We need the holder for three upright 10 × 38 mm fuses, one per phase, in a 480 V capacitor unit used outdoors in a rainproof case. Measure from the centre of its mounting face, which sits on a flat earthed bracket.

- Bracket: M4 threads 50 mm either side.
- Room: 60 mm either side, 57 mm up and down, 36 mm forward.
- Fuses: 38.1 mm long, tube 9.7 mm, axis 15 mm above the clips' seat, end stops 39 to 40.5 mm apart. Fingers pull them forward, with 100 N at most.
- Clips: 5 mm necks; screws 14 mm above and below centre, and 37 mm below. Push-on connectors reach 11 mm sideways from each fuse's centre line and 15 mm above the seat.
- Supply lugs: 12 mm wide, M5 screws 30 mm above centre, ending at 50 mm. They must stay tight and not turn under their set screws.
- Phase to phase and to earth: 8 mm through air, 12.7 mm over surfaces.
- Must resist burning.
- Yearly need: 2,000.

Spacing decides most of this shape. With poles 28 mm apart, lugs are 16 mm apart but connectors less than 7 mm. Barriers 22 mm high force the air path over the top, about 16 mm. They dip in the middle for fingers.

I choose flame-retardant, glass-filled PBT, injection moulded. It insulates, and one shot forms every rib. Draft and the absence of undercuts let it leave a simple tool.

The deck holds the clips 12 mm off the bracket. The holes under clips and lugs are blind, with at least 2 mm of plastic beneath. Pockets take headed brass inserts flush with the deck, so lug screws clamp metal to metal and plastic creep can't loosen them. Cheeks 12.6 mm apart stop each lug turning.

End stops are 39.7 mm apart at the fuse's axis, and their slots key the clip necks. Saddles 0.3 mm behind the tube stop a fuse being pushed through.

Pulling an outer fuse loads the nearer ear with 78 N, 5.5 mm from its root: 78 × 5.5 / (16 × 2.5² / 6) = 26 MPa, which this plastic carries easily.

The model, in CadQuery:

```python
"""Fuse block, drawn lying on its mounting face: the brief's up is +Y and its forward is +Z."""

import math

import cadquery as cq

CLEAR = {3: 3.2, 4: 4.5, 5: 5.5, 12: 13}
BLOCK, DECK, WALL, DRAFT = (89, 108), 12, 2.5, 1
INSERT, PILOT = (6.4, 7, 7.9, 1.1), (2.4, 10)  # body, length, head and its height; hole and depth for the 2.9 screws
POLE = 28  # leaves 16 between the lugs, for 600 V
POLES = (-POLE, 0, POLE)
BARRIER_T, BARRIER_H = 1.8, 22
EAR, BLOCK_SCREWS = (114, 16), [(-50, 0), (50, 0)]
FUSE_D, FUSE_TUBE, FUSE_L, FUSE_CAP = 10.3, 9.7, 38.1, 9.5
CLIP_Y, LUG_Y, TAIL_Y = 14, 30, 37  # from the middle of the fuse: clip screw, lug screw between the tabs, tail screw
NECK_W = 5
CLIP_AXIS = 15
STOP_GAP, STOP_SLOT, STOP_H = 39.2, NECK_W + 1.4, 19
SADDLE_Y, SADDLE_H = 7.5, CLIP_AXIS - FUSE_TUBE / 2 - 0.3
LUG_W = 12
LUG_ENDS = (-6, 20)
LUG_SEAT, CHEEK_H = LUG_W + 0.6, 10  # each lug lies between cheeks that take its set screw's torque

insert_d, insert_l, head_d, head_h = INSERT
inserts, screws = [(x, LUG_Y) for x in POLES], [(x, y) for x in POLES for y in (CLIP_Y, -CLIP_Y, -TAIL_Y)]


def rounded_slab(width, depth, radius, height):
    outline = cq.Sketch().rect(width, depth).vertices().fillet(radius)
    return cq.Workplane("XY").placeSketch(outline).extrude(height, taper=DRAFT)


def tapered_pin(radius, length, taper):
    """A pin that points down and narrows towards its tip."""
    tip = radius - length * math.tan(math.radians(taper))
    return cq.Solid.makeCone(radius, tip, length, cq.Vector(0, 0, 0), cq.Vector(0, 0, -1))


deck = cq.Workplane("XY", origin=(0, 0, DECK))

cavity = rounded_slab(BLOCK[0] - 2 * WALL, BLOCK[1] - 2 * WALL, 1.5, DECK - WALL).faces(">Z").edges().fillet(1)
block = rounded_slab(*BLOCK, 3, DECK).union(rounded_slab(*EAR, 4, WALL)).cut(cavity)

# barriers beside each pole
block = block.union(
    deck.rarray(POLE, 1, 4, 1).rect(BARRIER_T, BLOCK[1] - 2 * WALL).extrude(BARRIER_H, taper=DRAFT)
)

stops = [(0, way * (STOP_GAP + BARRIER_T) / 2) for way in (-1, 1)]  # they stop the fuse's ends and key the clip's neck
cheeks = [(0, LUG_Y + LUG_ENDS[1] - 4)]
for spots, slot, height in ((stops, STOP_SLOT, STOP_H), (cheeks, LUG_SEAT, CHEEK_H)):
    ribs = (
        cq.Sketch()
        .push(spots)
        .rect(3 * POLE, BARRIER_T)
        .reset()
        .push([(x, y) for x in POLES for _, y in spots])
        .rect(slot, BARRIER_T, mode="s")
        .reset()
    )
    block = block.union(deck.placeSketch(ribs).extrude(height, taper=DRAFT))

# saddles behind each fuse
block = block.union(
    deck.rarray(POLE, 2 * SADDLE_Y, 3, 2).rect(FUSE_D, BARRIER_T).extrude(SADDLE_H, taper=DRAFT)
)

# blind bosses
for spots, radius, length in ((inserts, insert_d, insert_l + 1), (screws, 3.2, DECK - WALL)):
    boss = tapered_pin(radius, length, DRAFT)
    block = block.union(
        cq.Workplane("XY", origin=(0, 0, DECK - WALL))
        .pushPoints(spots)
        .eachpoint(lambda loc: boss.moved(loc), True)
    )

# roots on both sides of the deck
for z, inset in ((DECK, 1), (DECK - WALL, 2 * WALL)):
    x, y = BLOCK[0] / 2 - inset, BLOCK[1] / 2 - inset
    roots = cq.selectors.BoxSelector((-x, -y, z - 0.1), (x, y, z + 0.1), boundingbox=True)
    block = block.edges(roots).fillet(0.6)

# finger room at the middle of the fuses
block = block.cut(
    cq.Workplane("YZ")
    .center(0, DECK + BARRIER_H)
    .circle(FUSE_L / 2 - FUSE_CAP)
    .extrude(BLOCK[0] / 2, both=True)
)

pilot = tapered_pin(PILOT[0] / 2, PILOT[1], 0.6)
block = (
    block.copyWorkplane(deck)
    .pushPoints(inserts)
    .cboreHole(insert_d, head_d, head_h, insert_l + 1)
    .pushPoints(screws)
    .cutEach(lambda loc: pilot.moved(loc), True)
    .pushPoints(BLOCK_SCREWS)
    .hole(CLEAR[4])
)

result = block
```
